In a robot's wrist, a belt drives a strain wave reducer through this short shaft. The belt's pull must not reach the reducer.

Distances are along the axis from the wrist's middle plane.
- A 686 bearing (6 × 13 × 5, radial play MC5) at 18.5 to 23.5 mm.
- The reducer's wave generator, bore 8 mm with a flat 3.5 mm from the axis, at 48.5 to 55. It is bonded on, and its thrust must be held.
- A 688 bearing (8 × 16 × 5, radial play MC5) at 55 to 60.
- A toothed pulley, bore 8 and 8 mm wide, at 62 to 70, held by a set screw.
- Up to 0.43 N m and 4,930 rpm, with about 60 N of belt pull.
- 100 a year.

All the seats step down from one collar, 10 mm across, between pulley and main bearing. The 688, the wave generator and the 686 go on from the thin end in that order. The generator's boss rests on the 688's inner ring and the ring on the collar, so thrust toward the pulley has a solid path. Thrust reverses between driving and braking, and the other way only the adhesive holds the generator. With 29 N m at the reducer's output and its 43 mm gear, that is 2 × 29,000 / 43 × 0.07 × tan 20° ≈ 34 N, or 0.2 MPa on 160 mm² of adhesive, which is low.

The bearing seats are ground to 8.01 and 6.008 mm for a light press, which the bearings' extra play allows. Between them the shaft is 7.98 mm, so the 688 slides freely to its seat and the bonded generator has room for adhesive.

The belt pulls 9 mm outside the main bearing: 60 × 9 / 50 mm³ ≈ 11 MPa, which is low. Pre-hardened 42CrMo4 is chosen for the ground seats, and it needs no heat treatment that could bend so thin a shaft.

Two flats lie 3.5 mm from the axis. One keys the generator and stops 0.5 mm short of the bearing seat; the other takes the pulley's screw.

The model, in build123d:

```python
"""Bend shaft."""

from build123d import *

PRESS = 0.01
PULLEY_W = 8
SHAFT_BEARING = (8, 16, 5)
SHAFT_D = 8
SHAFT_FLAT = 3.5
BEND_BEARING_Z = 55
BEND_PULLEY_Z = 62
PILOT_BEARING = (6, 13, 5)
PILOT_Z = 18.5
PILOT_PRESS = 0.008
CENTRE = [(0, 0)]


def slab(w, h, z0, z1, r=0, points=CENTRE, at=Location(), mode=Mode.ADD):
    """Blocks from z0 to z1, with upright corners of radius r."""
    with BuildSketch(Plane(at * Pos(0, 0, min(z0, z1)))) as section:
        with Locations(*points):
            RectangleRounded(w, h, r) if r else Rectangle(w, h)
    extrude(section.sketch, abs(z1 - z0), mode=mode)


def broken(profile, size):
    """A lathe profile (radius, z) with a chamfer on each square outside corner, except at steps too small for it."""
    turn = sum(a[0] * b[1] - b[0] * a[1] for a, b in zip(profile, profile[1:] + profile[:1]))
    out = []
    for a, b, c in zip(profile[-1:] + profile[:-1], profile, profile[1:] + profile[:1]):
        u, v = Vector(b) - Vector(a), Vector(c) - Vector(b)
        if size and b[0] > 0 and u.cross(v).Z * turn > 0 and abs(u.dot(v)) < 1e-6 and min(u.length, v.length) > 2.4 * size:
            out += [tuple(Vector(b) + w.normalized() * size)[:2] for w in (-u, v)]
        else:
            out.append(b)
    return out


def turn(profile, edge=0, at=Location(), mode=Mode.ADD):
    """Revolves a profile of (diameter, z)."""
    with BuildSketch(Plane(at * Rot(90, 0, 0))) as half:
        Polygon(*broken([(d / 2, z) for d, z in profile], edge), align=None)
    revolve(half.sketch, Axis.Z.located(at), mode=mode)


BEND_COLLAR_Z = BEND_BEARING_Z + SHAFT_BEARING[2]
BEND_SPIGOT_Z = BEND_BEARING_Z - 0.5
BEND_STEPS = [PILOT_Z, PILOT_Z + PILOT_BEARING[2], BEND_BEARING_Z, BEND_COLLAR_Z]
BEND_SEATS = list(zip((PILOT_BEARING[0] + PILOT_PRESS, SHAFT_D - 0.02, SHAFT_D + PRESS), BEND_STEPS, BEND_STEPS[1:]))
BEND_FLATS = [(BEND_STEPS[1] - 1, BEND_SPIGOT_Z), (BEND_PULLEY_Z + 1, BEND_PULLEY_Z + PULLEY_W)]


def flat(z0, z1):
    slab(4, SHAFT_D, z0, z1, points=[(SHAFT_FLAT + 2, 0)], mode=Mode.SUBTRACT)


def shaft_profile(seats, pulley_z):
    """The seats, a collar, and the end for a pulley."""
    return [(0, seats[0][1]), *((d, z) for d, *ends in seats for z in ends),
            (10, seats[-1][2]), (10, pulley_z), (SHAFT_D, pulley_z), (SHAFT_D, pulley_z + PULLEY_W), (0, pulley_z + PULLEY_W)]


seats = BEND_SEATS
pulley_z = BEND_PULLEY_Z
flats = BEND_FLATS

with BuildPart() as part:
    turn(shaft_profile(seats, pulley_z), 0.3)
    for z0, z1 in flats:
        flat(z0, z1)

result = part.part
```
